- Fixed panel of the left slanted fin on a small UAV; it carries a rudder.
- Datum: where the rudder's hinge line meets the aircraft's centre plane, 10.7 mm above the belly. The line rises to the left at 45°; s runs along it.
- Tail ring below: 17.5 mm ahead of the hinge to 2.5 mm behind. Its top is 14.3 mm above the datum, rounded outward by 8.5 mm into a side 25 mm left of centre, and a deck 6 mm higher has its side 17 mm left of centre.
- Two upright 1.5 mm pins in the ring, 18.8 mm left of centre, 13.5 and 6.5 mm ahead of the hinge, standing 6.3 mm above its top.
- Rudder: s = 36.8 to 169.5, nose radius 2 mm, open for a hinge support at s = 84.2 to 89.8. It turns up to 27° on a 2 mm rod, which also runs in the ring, in a 2.05 mm bearing at s = 16.8 to 24.
- Side load at 30 m/s: about 3 N, 0.22 N m at the foot.
- Production: 200 a year.

The load is small but all of it arrives at the foot, on a rounded ring. The panel's root is therefore cut to the ring's exact shape, and a foot leans against the side of the deck. Two 1.75 mm holes take the pins with room for glue. That play of 0.25 mm would let the fin lean by 2°, over 5 mm at the tip, so the pins only keep it in place: a straight 2 mm rod, put through the ring's bearing and the fin's three lugs, sets the angle while the glue cures.

The panel is 4 mm thick and about 15 mm wide ahead of the rudder. Taken as solid at the root, 0.22 N m gives some 5.5 MPa, which PETG bears easily. Farther out it is hollow, with 0.6 mm skins and a web.

It prints on its flat upper face, strands along the span, so bending doesn't pull layers apart. Three lugs hold the rod at root, middle and tip. Their bores are 2.3 mm, loose enough that three printed holes in a row don't bind. The panel's rear edge clears the rudder's nose by 0.4 mm.

CAD program (build123d, mm):

```python
"""Left fin, built as the right one and mirrored at the end.

The origin lies on the hinge line at s = 1.3. In the result x runs aft, y = 1.3 - s, and z is square to the panel, toward its upper face.
"""

import functools
import math
from build123d import *

CUT = Mode.SUBTRACT
SIDES = (-1, 1)  # left, right
LEFT = (0, -1, 0)
SKIN = 0.6  # over the hollow cells, three layers
FIT = 0.15  # a side, in glued and slid joints
GAP = 0.3  # at the ends of a control surface
HINGE_GAP = 0.4  # ahead of a control surface
BOX = (25, 0, 25, 5, 3.5, 3.5)
BOOM = (25, 3, 25, 8.5, 8.5, 8.5)
HALF, TOP = BOX[0], BOX[2]
RING_X = 448
RING_END = 468
CROWN_HALF, CROWN_TOP = 17, 31
ROD_D = 2
ROD_CHAMFER = 0.3
ROD_BORE = ROD_D + 2 * FIT
TAIL_X = 465.5
FIN_Z = 10.7
FIN_ANGLE = 45
FIN_SHIFT = 1.3
TAIL_T = 4
TAIL_NOSE = RING_X - TAIL_X
TAIL_BACK = -TAIL_T / 2 - HINGE_GAP
STRIP_FROM, STRIP_TO, TAIL_TIP = 35.5, 168.2, 171
LUG_L, LUG_BACK, MID_LUG, ROOT_LUG_DROP = 5, RING_END - TAIL_X, 83.2, 1.3
FIN_PIN_XS = (452, 459)
FIN_PIN_Y = 18.8
FIN_FOOT_Y = 20.8
FIN_PIN_BORE = 1.75  # prints narrow, and still leaves room for the glue
FIN = {side: Location((TAIL_X, 0, FIN_Z), (side * FIN_ANGLE, 0, 0)) * Pos(0, side * FIN_SHIFT, 0) for side in SIDES}
FIN_BEARING = 15.5  # inner face of the ring's rudder bearing, along the hinge
MOTOR_Z = 16


def block(x0, x1, y0, y1, z0, z1, mode=Mode.ADD):
    with Locations(((x0 + x1) / 2, (y0 + y1) / 2, (z0 + z1) / 2)):
        Box(abs(x1 - x0), abs(y1 - y0), abs(z1 - z0), mode=mode)


def peg(start, way, d, length, mode=Mode.ADD):
    with Locations(Plane(start, z_dir=way)):
        Cylinder(d / 2, length, align=(Align.CENTER, Align.CENTER, Align.MIN), mode=mode)


def bore(start, way, d, length, lead=0.0):
    """A hole from start, with a lead-in at its mouth."""
    peg(start, way, d, length, CUT)
    if lead:
        with Locations(Plane(start, z_dir=way)):
            Cone(d / 2 + lead, d / 2, lead, align=(Align.CENTER, Align.CENTER, Align.MIN), mode=CUT)


def along_x(shape, length, mode=Mode.ADD):
    extrude(shape, amount=length, dir=(1, 0, 0), mode=mode)


def along_y(shape, length, mode=Mode.ADD):
    extrude(shape, amount=length, dir=(0, 1, 0), mode=mode)


def at_x(x):
    return Plane.YZ.offset(x)


def at_y(y):
    return Plane.XZ.offset(-y)


def hull(x, half, belly, top, low, across, high):
    """A fuselage section: flat belly and sides, round lower corners, elliptic upper ones."""
    corners = [((half - low, belly), (half, belly), (half, belly + low)), ((half, top - high), (half, top), (half - across, top)),
               ((across - half, top), (-half, top), (-half, top - high)), ((-half, belly + low), (-half, belly), (low - half, belly))]
    with BuildSketch(at_x(x)) as sketch:
        with BuildLine():
            for before, corner in zip(corners[-1:] + corners, corners):
                Line(before[2], corner[0])
                Bezier(*corner, weights=[1, math.sqrt(0.5), 1])
        make_face()
    return sketch.sketch


@functools.cache
def ring_outside():
    with BuildPart() as ring:
        along_x(hull(RING_X, *BOOM), RING_END - RING_X)
        block(RING_X, RING_END, -CROWN_HALF, CROWN_HALF, TOP - 3, CROWN_TOP)
    return ring.part


def tail_panel(root):
    """The fixed panel from root to tip, with its three hinge lugs."""
    t = TAIL_T / 2
    with BuildPart() as panel:
        with BuildSketch(at_y(root)) as section:
            with BuildLine():
                Polyline((TAIL_NOSE + 1.2, -t), (TAIL_BACK, -t), (TAIL_BACK, t), (TAIL_NOSE + 1.4, t))
                Bezier((TAIL_NOSE + 1.4, t), (TAIL_NOSE, 0.8), (TAIL_NOSE, -0.3))
                Bezier((TAIL_NOSE, -0.3), (TAIL_NOSE, -t + 0.3), (TAIL_NOSE + 1.2, -t))
            make_face()
        along_y(section.sketch, TAIL_TIP - root)
        block(TAIL_BACK, LUG_BACK, STRIP_FROM - GAP - LUG_L, STRIP_FROM - GAP, -t - ROOT_LUG_DROP, t)
        block(TAIL_BACK, LUG_BACK, MID_LUG, MID_LUG + LUG_L, -t, t)
        block(TAIL_BACK, LUG_BACK, STRIP_TO + GAP, TAIL_TIP, -t, t)
        block(TAIL_NOSE + 2, TAIL_BACK - 4.4, STRIP_FROM, TAIL_TIP - 1.5, SKIN - t, t - SKIN, CUT)  # hollow cells
        block(TAIL_BACK - 3.5, TAIL_BACK - 0.9, STRIP_FROM, TAIL_TIP - 1.5, SKIN - t, t - SKIN, CUT)
        for y in (STRIP_FROM - GAP, MID_LUG + LUG_L, TAIL_TIP):
            bore((0, y, 0), LEFT, ROD_BORE, LUG_L, ROD_CHAMFER)
    return panel.part


def make_right_fin():
    inward = FIN[1].inverse()
    with BuildPart() as foot:
        block(RING_X + 1.3, TAIL_X + TAIL_BACK, CROWN_HALF, FIN_FOOT_Y, TOP - 0.6, 29.5)
    with BuildPart() as seat:
        add(ring_outside())
        block(RING_X - 1, RING_END, 0, CROWN_HALF, MOTOR_Z, CROWN_TOP + 5)
        block(RING_X - 1, RING_X, 0, HALF, MOTOR_Z, TOP)
        for x in FIN_PIN_XS:
            peg((x, FIN_PIN_Y, TOP - 2), (0, 0, 1), FIN_PIN_BORE, 14)
    with BuildPart() as fin:
        add(tail_panel(FIN_BEARING + 3))
        add(inward * foot.part)
        add(inward * seat.part, mode=CUT)
    return fin.part


part = make_right_fin()

with BuildPart() as other:
    mirror(part, about=Plane.XZ)

result = other.part
```
